This cover closes the front and sides of the robot's base against knocks and dirt, from 30 mm above the floor up to a slit that starts at 188, and must slide off forward while the cabinet stays on its posts; 200 a year. With x and y from the base's middle, y to the rear, it rests on a deck of 530 by 544 mm whose top is 185 mm high, with M4 threads at (±256, ±145) and (±110, -263); a separate rear cover starts at y 214. Posts of 20 mm at (±236, -120) and (±205, 190), ducts of 32 at (±140, 172) and a 76 mm lidar at (0, -162) pass up through it, castors at (±168, -212) sweep a 59 mm radius, and a camera at the front looks out 132 mm high through lenses 28 mm to each side of the middle and one between.

Sliding off forward past standing posts decides the shape. Apart from the screw holes, every opening in the top is a slot that runs out through the rear edge at y 213: 24 mm wide for the posts, 35 for the ducts and 82 for the lidar. Closed holes would trap the cover.

It is a shallow tub, too large to mould at 200 a year, so I vacuum form it in ABS with 3 mm walls and 1 degree of draft. It is formed in one piece with the rear cover and then parted, so their curves match. The slots and camera window are routed afterwards.

The outside is 550 by 564 mm at the rim before parting, with 80 mm corners, which leaves about 8 mm between the front wall and a swinging castor. An 8 mm radius along the top edge helps the sheet to form. The window of 78 by 14 mm clears all three lenses. Six countersunk M4 screws keep the top smooth under the lidar's view.

The model, in CadQuery:

```python
"""Skirt."""

import cadquery as cq

SIDES = (-1, 1)
CLEAR = {3: 3.4, 4: 4.5, 5: 5.5, 6: 6.6, 8: 9}
SUNK_HEAD = 2.24  # ISO 10642 head, in thread diameters


def four(x, y):
    return [(a * x, b * y) for b in SIDES for a in SIDES]


def two(x, *rest):
    return [(s * x, *rest) for s in SIDES]


HALF_W, HALF_D, CORNER_R = 275, 282, 80
WALL = 3
DRAFT = 1  # on the formed covers
SKIRT_Z, SKIRT_TOP, SKIRT_EDGE_R = 30, 188, 8
NOTCH_R = 3.5
BASE_WINDOW, BASE_WINDOW_Z = (78, 14), 132
SKIRT_SCREWS, SCREW_D = [*four(256, 145), *two(110, -263)], 4
SPLIT_Y = 213  # the tub is parted here, in its rear corners: the front piece slides off forward, the rear one backward
LIDAR_Y = -162
LIDAR_D = 76
POSTS, POST_D = [*two(236, -120), *two(205, 190)], 20
DUCTS = two(140, 172)
DUCT_D = 32


def rounded(width, height, radius):
    return cq.Sketch().rect(width, height).vertices().fillet(radius)


def tub(height, edge_r, wall=0):
    """Skirt and rear cover in one piece: a drafted tub with its rim on z = 0; with a wall, the room inside."""
    # drawn a little too tall, then cut level at its height
    return (
        cq.Workplane("XY")
        .placeSketch(rounded(2 * (HALF_W - wall), 2 * (HALF_D - wall), CORNER_R - wall))
        .extrude(height - wall + 1, taper=DRAFT)
        .intersect(
            cq.Workplane("XY").box(2 * HALF_W + 10, 2 * HALF_D + 10, height - wall, centered=(True, True, False))
        )
        .faces(">Z")
        .edges()
        .fillet(edge_r - wall)
    )


def skirt_body(wall=0):
    return tub(SKIRT_TOP - SKIRT_Z, SKIRT_EDGE_R, wall).translate((0, 0, SKIRT_Z))


# The front piece of the tub
behind = (
    cq.Workplane("XY")
    .box(2 * HALF_W + 10, HALF_D, SKIRT_TOP + 10, centered=(True, False, False))
    .translate((0, SPLIT_Y, 0))
)
skirt = skirt_body().cut(skirt_body(WALL)).cut(behind)

# Slots for the posts and cables that cross the slit, and for the lidar; they run out through the cover's rear edge
for points, width in ((POSTS, POST_D + 4), (DUCTS, DUCT_D + 3), ([(0, LIDAR_Y)], LIDAR_D + 6)):
    for x, y in points:
        skirt = skirt.cut(
            cq.Workplane("XY", origin=(0, 0, SKIRT_TOP + 1))
            .center(x, (y + SPLIT_Y) / 2)
            .slot2D(SPLIT_Y - y + width, width, 90)
            .extrude(-WALL - 2)
        )

skirt = skirt.cut(
    cq.Workplane("XZ", origin=(0, -HALF_D, BASE_WINDOW_Z))
    .placeSketch(rounded(*BASE_WINDOW, NOTCH_R))
    .extrude(-2 * WALL)
)

skirt = (
    skirt.faces(">Z")
    .workplane(origin=(0, 0, SKIRT_TOP))
    .pushPoints(SKIRT_SCREWS)
    .cskHole(CLEAR[SCREW_D], SUNK_HEAD * SCREW_D, 90, depth=WALL + 1)
)

result = skirt
```
